- Carries a 21 kg compressor (206 N, running at 2,900 rpm) on a cabinet floor of 1.5 mm sheet, and must keep that floor from drumming.
- Datum: x right and y outdoors from the compressor's axis, z up from the floor's top; mm.
- Three rubber mounts, 40 across, at x/y 44/76.2, 44/-76.2 and -88/0. Their M8 studs reach 23 below the seat, into weld nuts under the bed (DIN 929), 14 across flats, whose centring collars, 10.5 across, stand in the bed's holes.
- Floor's front rim: inner face at y -120. Rear rim: its inward lip begins at y 329.8 and lies at z 25 to 26.5.
- Rain drains in the floor, 10 across, must stay open: x -230, -30 and 170, each at y 145 and 305.
- Outdoor air with blown-in rain, -30 to 55 °C.
- 2,000 pieces a year.

A thin floor under a running compressor needs depth more than metal, so the bed is a hat section: 2 mm galvanised steel, laser cut, folded, welded down by its two 22 wide feet and powder coated.

**Stiffness.** The hat has a second moment of about 60,000 mm⁴. A strip of bare floor as wide, 234, has 234 x 1.5³ / 12 = 66. At 440 long it runs nearly from rim to rim, about 5 clear of each.

**Height.** The top stands 28.5 above the floor, which leaves 5.5 under the mounts' studs.

**Width.** The top spans x -116 to 74. It is off-centre because the mounts are: each hole then lies 28 or 30 from the nearer side, and each 40 mount stands wholly on flat sheet. The holes are 10.7, to take the weld nuts' collars with 0.2 of play. The usual 9 for an M8 stud would be 1.5 too narrow for these collars, which are 10.5 across, and the nuts couldn't sit flat to be welded.

**Water.** Both ends are open, and rain that gets in there leaves by the two drains under the hat. The feet cover none of them.

CAD program (build123d, mm):

```python
"""Compressor bed. A hat section from the base's front rim to its rear one, so that the floor doesn't drum under the compressor.
Here z = 0 is the hat's top, 28.5 above the floor's top."""

import math
from build123d import *

T = 1.5
T_HEAVY = 2
TAB = 22  # spot-weld flange
WELD_NUT_HOLE = 10.7  # for the centring collar, 10.5 across, of a weld nut M8, DIN 929
Z_BED = 30
FOOT_CIRCLE = 176
BED_SIDES, BED_ENDS = (-116, 74), (-115, 325)  # from the compressor's axis
CUT = Mode.SUBTRACT


def at_y(y):
    """Sketches lie in x and z; a positive extrusion runs indoors."""
    return Plane.XZ.offset(-y)


def at_z(z):
    return Plane.XY.offset(z)


def on_circle(d, angles):
    return [(d / 2 * math.cos(math.radians(a)), d / 2 * math.sin(math.radians(a))) for a in angles]


FEET = on_circle(FOOT_CIRCLE, (60, 180, 300))


def bent_line(points, radii):
    """Straights through the points, with an arc at each corner."""
    points = [Vector(p) for p in points]
    edges, last = [], points[0]
    for a, b, c, r in zip(points, points[1:], points[2:], radii):
        back, on = (a - b).normalized(), (c - b).normalized()
        half = math.radians(back.get_angle(on)) / 2
        start, end = b + back * (r / math.tan(half)), b + on * (r / math.tan(half))
        crown = b + (back + on).normalized() * (r / math.sin(half) - r)
        edges += [Edge.make_line(last, start), Edge.make_three_point_arc(start, crown, end)]
        last = end
    return [*edges, Edge.make_line(last, points[-1])]


def folded(plane, points, t=T, radius=None):
    """Section of a folded sheet: the points follow one face, and the metal lies to their left."""
    radius = radius or t
    near = [Vector(p) for p in points]
    ways = [(b - a).normalized() for a, b in zip(near, near[1:])]
    lefts = [Vector(-w.Y, w.X) for w in (ways[0], *ways, ways[-1])]
    far = [p + (a + b) * (t / (1 + a.dot(b))) for p, a, b in zip(near, lefts, lefts[1:])]
    outside = [a.cross(b).Z > 0 for a, b in zip(ways, ways[1:])]
    edges = bent_line(near, [radius + t * o for o in outside]) + bent_line(far, [radius + t * (not o) for o in outside])
    with BuildSketch(plane) as section:
        make_face([*edges, Edge.make_line(near[0], far[0]), Edge.make_line(near[-1], far[-1])])
    return section.sketch


def circles(plane, d, centres=((0, 0),)):
    with BuildSketch(plane) as sketch:
        with Locations(*centres):
            Circle(d / 2)
    return sketch.sketch


(left, right), (front, rear), foot = BED_SIDES, BED_ENDS, T + T_HEAVY - Z_BED
with BuildPart() as bed:
    extrude(folded(at_y(rear), [(right + TAB, foot), (right, foot), (right, 0), (left, 0), (left, foot), (left - TAB, foot)], T_HEAVY), rear - front)
    extrude(circles(at_z(0), WELD_NUT_HOLE, FEET), -T_HEAVY, mode=CUT)

result = bed.part
```
